- Stops one or two battery cells from rattling in a wall-mounted sensor, by pressing them forwards into their seats when the back is closed.
- Datum: a point on the back's flat inner floor, midway between the cells and halfway along them, mm.
- Cells: 18.5 across, 28 g each, lying parallel with axes 9.6 to either side. Their nearest line is 1.0 above the floor.
- Two ribs cross the floor under the cells, 32.7 apart in the clear and centred on the datum.
- Floor free for 25 to either side.
- It comes away with the back at each battery change and must not get lost.
- -20 to 60 °C, dry; one per unit, 30,000 a year.

There is 1.0 mm between cell and floor, and moulded parts and cells both vary. Foam takes that up with a light push where a solid rib would either miss the cell or jam it.

A sheet 1.5 mm thick is pressed by 0.5 mm, a third of its height. At that depth each round cell touches a strip 6 mm wide, which ends 12.6 mm from the middle. One pad 34 mm wide covers both strips with 4.4 mm to spare at each side, so the same piece serves one cell or two. Its 24 mm length lies between the ribs with over 4 mm free at each end.

The foam is self-adhesive and stays on the back when that is lifted off. It is cut on a steel-rule die, and the 2 mm corners keep it from peeling.

The model, in OpenSCAD:

```openscad
// Cell pad.

$fn = 96;

pad_w = 34;
pad_l = 24;
pad_t = 1.5;
patch_r = 2;

module cell_pad(width = pad_w, length = pad_l, thickness = pad_t) {
    linear_extrude(height = thickness)
        offset(r = patch_r)
            square([width - 2 * patch_r, length - 2 * patch_r], center = true);
}

cell_pad();
```
